Inside a robot joint, one ring has to hold the output bearing and the fixed half of the gearing on a common axis, and pass the motor's torque and heat to the housing. Two joints of each machine use it; 24 a year.

Depths are from the face toward the output.

- The housing has a bore of 196 mm, 28 mm deep, and a Ø224 end face with twenty M6 threads on a 210 mm circle. Their screws, of class 12.9, also hold a bearing cap on this part's front. Its 3.2 mm spigot meets the bearing's ring first, and the screws then draw its flange down the last 0.2 mm.
- The bearing's outer ring is 180 mm across and 25 mm wide; its shoulder is Ø164.
- The gearing's toothed ring sits at 72 mm, with a 156 mm pilot. Sixteen M10 screws on 175 mm hold it, with 45 mm of grip. A cup of Ø148 turns inside.
- Two M4 screws on the 210 mm circle keep the cap on when the drive is out.
- A brake stop puts 2,560 N m through it.

Coaxial seats matter most, so the bores step down one way, from 180 to 164 to 156 mm. Bearing seat and gearing pilot can then be bored in one chucking. The part is turned from 7075-T6, whose threads suit the M10 screws; aluminium also leads the motor's heat on to the housing.

The bearing's seat is 28 mm deep: 25 for the ring and 3 for the cap's spigot, which is 0.2 mm longer than that so that it clamps the ring. The narrowest bore is 26 mm long. The M10 holes, 22.6 mm deep to the drill's point, end within it; farther in, the wider bore would leave only a thin wall beside them.

A 6 mm flange takes the housing's screws. At about 15 kN each, friction holds 20 × 15,000 × 0.1 × 0.105 = 3,150 N m, more than the brake stop. Behind it, a 28 mm land centres the part in the housing with 0.1 mm of play, and the rest is 1 mm under the bore, so it slides in easily.

The model, in CadQuery:

```python
"""Gear case large. Carries bearing and circular spline, and leads the motor's heat to the housing: through the large spline, and by a sleeve past the smaller ones.
The face toward the output lies at z = -125; depths from it run toward +z."""

from math import radians, tan
import cadquery as cq

WIDE_SLIP = 0.1
LEAD = 0.5  # lead-in chamfer
PITCH = 1.5
TAP_DRILL = 8.5
CLEAR = 6.6
DRILL_POINT = 140
SPLINE_SCREWS = 16
KEEPER_M = 4

# housing and cap
barrel = 224
# the cartridge's seat
ring_t, seat_d, mount_pcd, mount_screws = 28, 196, 210, 20
gear_flange, ledge = 6, 26
# crossed roller bearing with its catalogue's shoulders, its cap and clamp, and the lip seal
bearing_d, bearing_w, outer_shoulder, bearing_spigot = 180, 25, 164, 3
# strain wave set
spline_pilot, spline_pcd, spline_m = 156, 175, 10
thread_depth = 18

gear_case_z = -125
housing_end = gear_case_z + gear_flange
ring_top = housing_end + ring_t
bearing_top = gear_case_z + bearing_spigot + bearing_w
spline_z = -53
ledge_z = spline_z - ledge

barrel_r = barrel / 2
seat_r = (seat_d - WIDE_SLIP) / 2
relief_r = (seat_d - 1) / 2
bearing_r = bearing_d / 2
shoulder_r = outer_shoulder / 2
pilot_r = spline_pilot / 2

outside = [
    (barrel_r - LEAD, gear_case_z),
    (barrel_r, gear_case_z + LEAD),
    (barrel_r, housing_end - LEAD),
    (barrel_r - LEAD, housing_end),
    (seat_r, housing_end),
    (seat_r, ring_top - (seat_r - relief_r)),  # a low step is all chamfer
    (relief_r, ring_top),
    (relief_r, spline_z - LEAD),
    (relief_r - LEAD, spline_z),
]
bore = [
    (bearing_r + LEAD, gear_case_z),
    (bearing_r, gear_case_z + LEAD),
    (bearing_r, bearing_top),
    (shoulder_r + LEAD, bearing_top),
    (shoulder_r, bearing_top + LEAD),
    (shoulder_r, ledge_z),
    (pilot_r + LEAD, ledge_z),
    (pilot_r, ledge_z + LEAD),
    (pilot_r, spline_z - LEAD),
    (pilot_r + LEAD, spline_z),
]
body = (
    cq.Workplane("XZ")
    .polyline(outside + bore[::-1])
    .close()
    .revolve(360, (0, 0, 0), (0, 1, 0))
)

front = cq.Workplane("XY", origin=(0, 0, gear_case_z))
mount_holes = (
    front.polarArray(mount_pcd / 2, 180 / mount_screws, 360, mount_screws)
    .circle(CLEAR / 2)
    .extrude(gear_flange)
)
keeper_holes = (
    cq.Workplane("XY", origin=(0, 0, gear_case_z))
    .pushPoints([(mount_pcd / 2, 0), (-mount_pcd / 2, 0)])
    .circle(KEEPER_M / 2)
    .extrude(gear_flange)
)

# Blind threads for the spline's screws
r = TAP_DRILL / 2
drilled_depth = thread_depth + 2 * PITCH
tapped_hole = (
    cq.Workplane("XZ")
    .polyline([
        (0, 0),
        (spline_m / 2, 0),
        (spline_m / 2, -thread_depth),
        (r, -thread_depth),
        (r, -drilled_depth),
        (0, -drilled_depth - r / tan(radians(DRILL_POINT / 2))),
    ])
    .close()
    .revolve(360, (0, 0, 0), (0, 1, 0))
    .val()
)
spline_holes = (
    cq.Workplane("XY", origin=(0, 0, spline_z))
    .polarArray(spline_pcd / 2, 180 / SPLINE_SCREWS, 360, SPLINE_SCREWS)
    .eachpoint(lambda loc: tapped_hole.moved(loc))
)

result = body.cut(mount_holes).cut(keeper_holes).cut(spline_holes)
```
